The left arm of a toy robot is built from two half shells; this is the one next to the body. Datum: the shoulder's axis, z = 0 on the end of the drive journal, z outward, x backward, y up.

The journal is 10 mm across. From it a spigot, 5.2 to 5.4 mm thick, runs out to z = 8.2, where a washer holds a coil spring of 7.2 mm outside diameter, 5.8 mm long when fitted. The spring presses this part on the journal with 15 N, so the arm swings with it but slips under a child's hand.

The outer half meets it at z = 5.5. Its outline there is a 39 mm disc, an upper arm 23 mm wide down to y = -47, and a forearm 16 mm wide and 27 mm long, from (0, -43), bent 20° forward. Three bands 6 mm wide, at y = -24, -32 and -40, and a 5 mm cuff, its middle 21 mm down the forearm, stand out 0.9 mm on each side. It has 2.3 mm holes at (0, -32) and (-4.6, -55.7). The body's side is at z = -1. Pulls reach 90 N. Make 100,000 a year.

The spring's length sets the key size: its seat must lie at z = 2.4. So a pad 22 mm across thickens the shoulder to 2.4 mm round the hole, and most of the rest is a 1.6 mm ABS shell that opens straight from the mould. A 90 N pull goes through the spring into that pad: 90/(π x 7.2 x 2.4) = 1.7 MPa in shear. Bending is far harder on it. Half the pull, between the shoulder's rim and the spring, gives 45 x (11.8 - 2.0) = 441 N mm across the hole. The pad alone has (22 - 5.6) x 2.4²/6 = 15.7 mm³ there, so it sees 28 MPa on average. The hole's edge sees more: a plate held at its rim and loaded round such a hole has 2.6 x 90/2.4² = 41 MPa there. ABS yields at about 40 MPa, so that edge has no margin and may yield a little. The pad folds only when its whole section yields, at 40 x (22 - 5.6) x 2.4²/4 = 945 N mm, twice what the pull gives: the pad holds, but it must not get thinner or narrower.

The hole is 5.6 mm, so the arm turns freely on the spigot and friction alone drives it, on the journal's end and under the spring.

The shoulder's flat face stands on the journal, 1 mm clear of the body. The upper arm starts 1.5 mm further out, and its three raised bands stay clear as well. The forearm's half is only 1.5 mm deep, so it stays a solid plate.

Two pegs, 2.0 mm at the tip and 3 mm long, enter the outer half's holes and line up the cemented seam.

The part in CadQuery (millimetres):

```python
"""Left arm inner.

Here z is measured from the robot's middle: the end of the journal, z = 0 in the brief, lies at z = 41.
"""

from math import cos, radians, sin, tan
import cadquery as cq

DRAFT, RIB_DRAFT = 1.0, 0.6
WALL = 1.6
PLAY = 0.2  # running clearance of moulded parts
PEG_D, PEG_L, PEG_POST_D = 2.2, 3.0, 4.4


def polar(r, angle, about=(0, 0)):
    return about[0] + r * cos(radians(angle)), about[1] + r * sin(radians(angle))


ARM_SEAM, ARM_IN = 46.5, 41
DOME_R = 19.5
UPPER_ARM_W, UPPER_ARM_L, UPPER_ARM_Z = 23, 47, 42.5
BAND_YS, BAND_H, BAND_OUT = (-24, -32, -40), 6, 0.9
ELBOW_Y, ELBOW_BEND = -43, 20
FOREARM_W, FOREARM_L, FOREARM_Z, CUFF_H = 16, 27, 45, 5
SPIGOT_D = 5.4
ARM_PAD_D = 22
ARM_PAD_Z = 43.4

ARM_PEGS = [(0, BAND_YS[1]), polar(FOREARM_L / 2, -90 - ELBOW_BEND, (0, ELBOW_Y))]


def pad(width, length, radius):
    """A rectangle with rounded corners."""
    return cq.Sketch().rect(width, length).vertices().fillet(radius)


def block(shape, y, z1, edge=0):
    """A sketch at the seam, centred on y and drawn down to z1, with draft and a rounded far edge."""
    part = (
        cq.Workplane("XY", origin=(0, y, ARM_SEAM))
        .placeSketch(shape)
        .extrude(ARM_SEAM - z1, taper=DRAFT)
    )
    if edge:
        part = part.faces(">Z").edges().fillet(edge)
    return part.mirror("XY", (0, 0, ARM_SEAM))


def post(at, z0, z1, d, draft=RIB_DRAFT):
    """A round boss from its root at z0 to its tip at z1, where it is d across."""
    high = z1 - z0
    root = d / 2 + high * tan(radians(draft))
    return cq.Workplane(obj=cq.Solid.makeCone(root, d / 2, high, cq.Vector(*at, z0)))


def shoulder_dome(wall=0):
    rim, floor = DOME_R - wall, ARM_IN + wall
    cone = cq.Solid.makeCone(rim - 0.2, rim, ARM_SEAM - floor, cq.Vector(0, 0, floor))
    dome = cq.Workplane(obj=cone)
    return dome if wall else dome.faces("<Z").edges().fillet(1)


def upper_arm(wall=0):
    half = UPPER_ARM_W / 2
    shape = (
        cq.Sketch()
        .rect(UPPER_ARM_W - 2 * wall, UPPER_ARM_L + half - 2 * wall)
        .vertices("<Y")
        .fillet(4 - wall)
        .reset()
        .vertices(">Y")
        .fillet(half - 0.1 - wall)
    )
    return block(shape, (half - UPPER_ARM_L) / 2, UPPER_ARM_Z + wall, 0 if wall else 1.5)


def at_elbow(part):
    return part.rotate((0, 0, 0), (0, 0, 1), -ELBOW_BEND).translate((0, ELBOW_Y, 0))


# Shoulder, upper arm and forearm
forearm = block(pad(FOREARM_W, FOREARM_L + 3, 3), (3 - FOREARM_L) / 2, FOREARM_Z, 0.6)
inner = shoulder_dome().union(upper_arm()).union(at_elbow(forearm))

# Bands and cuff
for y in BAND_YS:
    inner = inner.union(block(pad(UPPER_ARM_W + 2 * BAND_OUT, BAND_H, 1.5), y, UPPER_ARM_Z - BAND_OUT, 1))
cuff = block(pad(FOREARM_W + 2 * BAND_OUT, CUFF_H, 1.5), CUFF_H + 1 - FOREARM_L, FOREARM_Z - BAND_OUT, 1)
inner = inner.union(at_elbow(cuff))

# Hollow
inner = inner.cut(shoulder_dome(WALL)).cut(upper_arm(WALL))

# Pegs
inner = inner.union(post(ARM_PEGS[0], UPPER_ARM_Z + 1, ARM_SEAM, PEG_POST_D - 0.6))
for at in ARM_PEGS:
    inner = inner.union(post(at, ARM_SEAM, ARM_SEAM + PEG_L, PEG_D - PLAY, 2))

# Shoulder pad and the spigot's bore
inner = inner.union(post((0, 0), ARM_IN + 1, ARM_PAD_Z, ARM_PAD_D, 30))
bore = (
    cq.Workplane("XY", origin=(0, 0, ARM_IN))
    .circle((SPIGOT_D + PLAY) / 2)
    .extrude(ARM_PAD_Z - ARM_IN)
)

result = inner.cut(bore)
```
